This part closes a small servo's gear room and hangs the servo in its plate. Sizes in mm, z from the servo's underside, x from its middle.
- Below: a 32 x 17 case, R1.6, ending at z 19.1, with 0.7 high lips out to y ±7.55 and x 15.05. Four 1.6 thread-forming screws at (±14.2, ±6.7) end at z 23.
- Plate: face at z 21.3, four grommets with 4 mm grooves on 39 x 8.2.
- Output bearing: 8 x 2, x 7.8, z 27 to 29, 164 N sideways. A 5 mm shaft passes out through the top.
- Gear pins: 1.5 at x -1.3 and 1.2 at x -8.65, both ending at z 28.45. Their gears end at z 26.7 and 26.85 and need 0.15 end play.
- A 2 mm stop pin circles the output axis at radius 4.5, z 24.65 to 26.35. Stop it 95 degrees either side of +x, against 168 N.
- A label of 10 x 14.6.
- Volume: 50,000 a year.

The bearing and both pins must line up with the case below, so their seats, the walls and the tabs are one moulding in PA6-GF30. It parts at the underside of the tabs.

The roof is at z 28.4, but the pins end at 28.45 and the bearing at 29. So a pad and a D-shaped boss rise 1 mm, with a 0.5 mm crown over the bearing. They are cored from below to keep the wall near 0.9 mm. The pad also gives the label a flat seat.

Bosses come down to within 0.15 mm of the gears. Six crush ribs hold the bearing and three hold each pin, so nothing is reamed.

Two lugs stop the pin. Each is hollowed to the pin's radius, which spreads the 168 N over an arc instead of a line.

The tabs are 2.5 mm thick, with an R0.3 cove and a gusset at the root. Their holes open to the ends through 2.5 mm slots, so grommets can be pushed in from there.

The model, in CadQuery:

```python
"""Top case."""

import math
import cadquery as cq

LENGTH = 32
WIDTH = 17
CORNER_R = 1.6
UPPER_SEAM = 19.1
ROOF = 28.4
SEAM_BREAK = 0.15
EDGE_R = 0.25
WALL = 0.9
DECK_TOP = 18  # the gear deck is sunk, and its rim pilots wheel 1
DRAFT = 0.5
ROOM_R = 0.4
FLOOR_R = 0.25
LEAD_IN = 0.3
SMALL_LEAD_IN = 0.15
SEAT_PLAY = 0.01  # on the diameter of a moulded seat that centres a part
CRUSH = 0.045  # ribs stand so far into a pressed part, and grip it even where its seat comes out large
CRUSH_RIBS, CRUSH_RIB_R = 6, 0.4  # round the upper bearing
PIN_RIBS, PIN_RIB_R = 3, 0.2  # round the gear pins
RIB = 1
TAB_LENGTH = 44.3
TAB_Z = 21.3
TAB_T = 2.5
TAB_R = 2.2
TAB_ROOT_R = 0.3
MOUNT_PITCH = (39, 8.2)
MOUNT_D = 4
MOUNT_SLOT = 2.5
GUSSET_L = 1.5
GUSSET_H = 1.9
GUSSET_T = 0.8
FALL = 0.7  # the roof falls away toward the label end
FALL_L = 3.2
PAD_X = -7.3
PAD_L = 10.6
PAD_W = 15.2
PAD_R = 0.7
PAD_H = 1
PAD_DRAFT = 3
PAD_FOOT_R = 0.15
PIN_BOSS_D = 3.4
BOSS_W = 15
BOSS_FLAT_X = 1
BOSS_CHAMFER = 1.1
CROWN_D = 11
CROWN_TOP_D = 9.4
CROWN_H = 0.5
SHAFT_HOLE_D = 5.2
OUTPUT_X = 7.8
CENTRE_X = -1.3
TRAVEL = 95  # each way to the stops; the controller uses 90
MOTOR_PINION, WHEEL_1 = (0.3, 7), (0.3, 42)  # module and teeth
FACE_1, FACE_2, FACE_3, FACE_4 = 0.8, 1, 1.8, 4  # widths of the wheels
GEAR_GAP = 0.25  # between wheels that pass over each other
WHEEL_1_GAP = 0.35  # over wheel 1, which rocks most on its short bore
THRUST_H = 0.25  # lifts gear 1 off the deck
END_PLAY = 0.15  # of each shaft between deck and roof
CENTRE_PIN_D = 1.5
HOOD_PIN_D = 1.2
PIN_TOP = 28.45
SHAFT_TOP = 33.4
BEARING_D = 8
BEARING_W = 2
ROOF_SEAT_D = 7.98  # of the upper bearing
UPPER_BEARING_Z = 27
RING_RELIEF = 0.1  # keeps a shoulder off the other ring
BEARING_RELIEF_D = 7
STOP_PIN_D = 2
STOP_R = 4.5
STOP_LUG_T, STOP_CRADLE = 2.8, 0.5
STOP_CORE_D, STOP_CORE_AT = 1, (5.5, 6)  # cores each lug out
SCREW_INSET = 1.8
SCREW_PILOT_D = 1.3
CASE_PILOT_L = 7.6


def pitch_d(gear):
    module, teeth = gear
    return module * teeth


MOTOR_X = CENTRE_X - (pitch_d(MOTOR_PINION) + pitch_d(WHEEL_1)) / 2
CEILING = ROOF - WALL
PAD_TOP = ROOF + PAD_H
CROWN_TOP = PAD_TOP + CROWN_H
WHEEL_1_Z = DECK_TOP + THRUST_H
WHEEL_2_Z = WHEEL_1_Z + FACE_1 + WHEEL_1_GAP
PINION_1_TOP = WHEEL_2_Z + FACE_2 + GEAR_GAP
OUTPUT_WHEEL_Z = PINION_1_TOP
OUTPUT_WHEEL_TOP = OUTPUT_WHEEL_Z + FACE_4
WHEEL_3_Z = OUTPUT_WHEEL_TOP + GEAR_GAP
WHEEL_3_TOP = WHEEL_3_Z + FACE_3
PINION_2_TOP = WHEEL_3_TOP + END_PLAY
ROOM_L, ROOM_W = LENGTH - 2 * WALL, WIDTH - 2 * WALL
SCREW_PITCHES = (LENGTH - 2 * SCREW_INSET, WIDTH - 2 * SCREW_INSET)


def level(z):
    return cq.Workplane("XY", origin=(0, 0, z))


def foot_edges(part):
    """The edges round whatever stands on the second highest flat of a part."""
    flat = part.faces("|Z").faces(">Z[-2]").val()
    return part.newObject([e for wire in flat.innerWires() for e in wire.Edges()])


def arc_middle(start, end):
    """The middle of an arc that leaves its start level and falls to its end."""
    run, fall = end[0] - start[0], start[1] - end[1]
    radius = (run**2 + fall**2) / (2 * fall)
    half = math.atan2(fall, abs(run))
    return start[0] + math.copysign(radius * math.sin(half), run), start[1] - radius * (1 - math.cos(half))


def drafted(plan, start, end, angle=DRAFT, end_r=0):
    """A plan extruded from one height to another, its sides leaning in by the draft and its far edges rounded."""
    prism = level(start).placeSketch(plan).extrude(end - start, taper=angle)
    if end_r:
        prism = prism.faces(">Z" if end > start else "<Z").edges().fillet(end_r)
    return prism


def drafted_disc(x, y, d, start, end, angle=DRAFT):
    height = abs(end - start)
    end_radius = d / 2 - height * math.tan(math.radians(angle))
    return cq.Solid.makeCone(d / 2, end_radius, height, cq.Vector(x, y, start), cq.Vector(0, 0, math.copysign(1, end - start)))


def ribbed_seat(d, seat_d, depth, ribs, rib_r):
    """The room of a seat for a pressed part, from its mouth upward: crush ribs and a lead-in."""
    crush_ribs = cq.Workplane("XY").polarArray(d / 2 - CRUSH + rib_r, 180 / ribs, 360, ribs).circle(rib_r).extrude(depth)
    lead_in = cq.Solid.makeCone(d / 2 + SMALL_LEAD_IN, d / 2 - SMALL_LEAD_IN, 2 * SMALL_LEAD_IN)
    return cq.Workplane("XY").circle(seat_d / 2).extrude(depth).cut(crush_ribs).union(lead_in)


def pin_seat(d, depth):
    return ribbed_seat(d, d + SEAT_PLAY, depth, PIN_RIBS, PIN_RIB_R)


def rounded_plan(length, width, r, x=0):
    return cq.Sketch().push([(x, 0)]).rect(length, width).reset().vertices().fillet(r).reset()


def case_plan(inset=0):
    return rounded_plan(LENGTH - 2 * inset, WIDTH - 2 * inset, CORNER_R - inset)


def room_plan(column=2 * SCREW_INSET):
    """The room inside the walls, less a screw column in each corner."""
    x, y = LENGTH / 2 - column + 0.1, WIDTH / 2 - column + 0.1
    column_corners = cq.selectors.BoxSelector((-x, -y, -1), (x, y, 1))
    return (
        cq.Sketch()
        .rect(ROOM_L, ROOM_W)
        .rarray(LENGTH, WIDTH, 2, 2)
        .rect(2 * column, 2 * column, mode="s")
        .reset()
        .vertices(-column_corners)
        .fillet(ROOM_R)
        .reset()
        .vertices(column_corners)
        .fillet(column - SCREW_INSET)
        .reset()
    )


def boss_plan(inset=0):
    """The D-shaped boss over the output gear."""
    r, flat = BOSS_W / 2 - inset, BOSS_FLAT_X + inset
    outline = (
        cq.Workplane("XY")
        .moveTo(OUTPUT_X, -r)
        .threePointArc((OUTPUT_X + r, 0), (OUTPUT_X, r))
        .lineTo(flat + BOSS_CHAMFER, r)
        .lineTo(flat, r - BOSS_CHAMFER)
        .lineTo(flat, BOSS_CHAMFER - r)
        .lineTo(flat + BOSS_CHAMFER, -r)
        .close()
        .val()
    )
    flat_corners = cq.selectors.BoxSelector((0, -BOSS_W, -1), (OUTPUT_X - 1, BOSS_W, 1))
    return cq.Sketch().face(outline).vertices(flat_corners).fillet(ROOM_R).reset()


def roof_fall(drop=0):
    """What is taken off the roof at the label end."""
    end, z = -LENGTH / 2, ROOF - drop
    crest, foot = (end + FALL_L, z), (end, z - FALL)
    return (
        cq.Workplane("XZ")
        .moveTo(*crest)
        .threePointArc(arc_middle(crest, foot), foot)
        .lineTo(end, z + PAD_H)
        .lineTo(end + FALL_L, z + PAD_H)
        .close()
        .extrude(WIDTH, both=True)
    )


def is_roof_edge(edge):
    box = edge.BoundingBox()
    return box.zmin > ROOF - FALL - 0.01 and box.ylen < WIDTH - 1


def top_case_skin():
    tab_top = TAB_Z + TAB_T
    skin = drafted(case_plan(), TAB_Z, ROOF).cut(roof_fall())
    skin = skin.edges().filter(is_roof_edge).fillet(EDGE_R)

    # tabs with rounded edges, and slotted holes for the rubber grommets
    skin = skin.union(drafted(rounded_plan(TAB_LENGTH, WIDTH, TAB_R), TAB_Z, tab_top, end_r=EDGE_R))
    holes = level(TAB_Z).rarray(*MOUNT_PITCH, 2, 2).circle(MOUNT_D / 2).extrude(TAB_T)
    slots = level(TAB_Z).rarray(TAB_LENGTH, MOUNT_PITCH[1], 2, 2).rect(TAB_LENGTH - MOUNT_PITCH[0], MOUNT_SLOT).extrude(TAB_T)
    skin = skin.cut(holes.union(slots))

    # cove at the root of each tab, running round the corners as far as the tab's edge, and a gusset
    root = LENGTH / 2 - TAB_T * math.tan(math.radians(DRAFT))
    cove = drafted(case_plan(), TAB_Z, tab_top + GUSSET_H)
    cove = cove.union(level(tab_top).placeSketch(case_plan(-WALL)).extrude(-EDGE_R))
    cove = foot_edges(cove).fillet(TAB_ROOT_R)
    cove = cove.intersect(level(tab_top).box(TAB_LENGTH, WIDTH - 2 * TAB_ROOT_R, TAB_T, centered=(True, True, False)))
    gusset = (
        cq.Workplane("XZ")
        .polyline([(root - 0.1, tab_top), (root + GUSSET_L, tab_top), (root - 0.1, tab_top + GUSSET_H)])
        .close()
        .extrude(GUSSET_T / 2, both=True)
    )
    skin = skin.union(cove).union(gusset).union(gusset.mirror("YZ"))

    # label pad, centre pin boss and output boss
    pad = (
        rounded_plan(PAD_L, PAD_W, PAD_R, PAD_X)
        .push([(CENTRE_X, 0)])
        .circle(PIN_BOSS_D / 2)
        .reset()
        .clean()
        .vertices(cq.selectors.BoxSelector((PAD_X, -PIN_BOSS_D, -1), (CENTRE_X, PIN_BOSS_D, 1)))
        .fillet(EDGE_R)
        .reset()
    )
    skin = skin.union(drafted(pad, ROOF, PAD_TOP, PAD_DRAFT))
    skin = skin.union(drafted(boss_plan(), ROOF, PAD_TOP, PAD_DRAFT))
    skin = skin.faces(">Z").edges().fillet(EDGE_R / 2)
    skin = foot_edges(skin).fillet(PAD_FOOT_R)

    # crown over the bearing
    rim, foot = (CROWN_TOP_D / 2, CROWN_TOP), (CROWN_D / 2, PAD_TOP)
    crown = (
        cq.Workplane("XZ", origin=(OUTPUT_X, 0, 0))
        .moveTo(*rim)
        .threePointArc(arc_middle(rim, foot), foot)
        .lineTo(0, PAD_TOP)
        .lineTo(0, CROWN_TOP)
        .close()
        .revolve(360, (0, 0, 0), (0, 1, 0))
    )
    skin = skin.union(crown)

    # skirt below the tabs
    skin = skin.union(drafted(case_plan(), TAB_Z, UPPER_SEAM))
    return skin.faces("<Z").edges().chamfer(SEAM_BREAK)


cored = CEILING + PAD_H
stop_x, stop_y = OUTPUT_X + STOP_R * math.cos(math.radians(TRAVEL)), STOP_R * math.sin(math.radians(TRAVEL))

# gear room, under the fall of the roof and cored out under the pad and the boss
room = drafted(room_plan(), UPPER_SEAM, CEILING, end_r=FLOOR_R).cut(roof_fall(WALL))
under_pad = rounded_plan(PAD_L - 2 * WALL, PAD_W - 2 * WALL, ROOM_R, PAD_X)
room = room.union(drafted(under_pad, CEILING, cored, PAD_DRAFT, FLOOR_R))
room = room.union(drafted(boss_plan(WALL), CEILING, cored, PAD_DRAFT, FLOOR_R))

# bosses of the bearing and the two pins, tied by ribs
for x, d, z in (
    (OUTPUT_X, BEARING_D + 2 * WALL, UPPER_BEARING_Z),
    (CENTRE_X, PIN_BOSS_D, WHEEL_3_TOP + END_PLAY),
    (MOTOR_X, PIN_BOSS_D, PINION_2_TOP + END_PLAY),
):
    room = room.cut(drafted_disc(x, 0, d, cored, z))
for x, length in (((CENTRE_X + MOTOR_X) / 2, CENTRE_X - MOTOR_X), (OUTPUT_X + BOSS_W / 4, BOSS_W / 2)):
    room = room.cut(drafted(cq.Sketch().push([(x, 0)]).rect(length, RIB).reset(), cored, CEILING))

# lugs that cradle the stop pin
lug_at = (stop_x - STOP_PIN_D / 2 + STOP_CRADLE - STOP_LUG_T / 2, BEARING_D / 2 + WIDTH / 4)
lug = (
    drafted(cq.Sketch().push([lug_at]).rect(STOP_LUG_T, WIDTH / 2).reset(), cored, WHEEL_3_Z)
    .cut(drafted_disc(stop_x, stop_y, STOP_PIN_D, cored, WHEEL_3_Z, -DRAFT))
    .cut(drafted_disc(*STOP_CORE_AT, STOP_CORE_D, cored, WHEEL_3_Z, -DRAFT))
)
room = room.cut(lug).cut(lug.mirror("XZ"))

top = top_case_skin().cut(room)

# seats of the upper bearing and the two pins
bearing_seat = (
    ribbed_seat(BEARING_D, ROOF_SEAT_D, BEARING_W, CRUSH_RIBS, CRUSH_RIB_R)
    .union(cq.Workplane("XY").circle(BEARING_RELIEF_D / 2).extrude(BEARING_W + RING_RELIEF))
    .union(cq.Workplane("XY").circle(SHAFT_HOLE_D / 2).extrude(SHAFT_TOP - UPPER_BEARING_Z))
)
top = top.cut(bearing_seat.translate((OUTPUT_X, 0, UPPER_BEARING_Z)))
for x, d, z in ((CENTRE_X, CENTRE_PIN_D, WHEEL_3_TOP + END_PLAY), (MOTOR_X, HOOD_PIN_D, PINION_2_TOP + END_PLAY)):
    top = top.cut(pin_seat(d, PIN_TOP + END_PLAY - z).translate((x, 0, z)))

# screw pilots, from below
seam = cq.Workplane(cq.Plane(origin=(0, 0, UPPER_SEAM), xDir=(1, 0, 0), normal=(0, 0, -1)))
top = (
    top.copyWorkplane(seam)
    .rarray(*SCREW_PITCHES, 2, 2)
    .cskHole(SCREW_PILOT_D, SCREW_PILOT_D + 2 * LEAD_IN, 90, depth=CASE_PILOT_L)
)

result = top
```
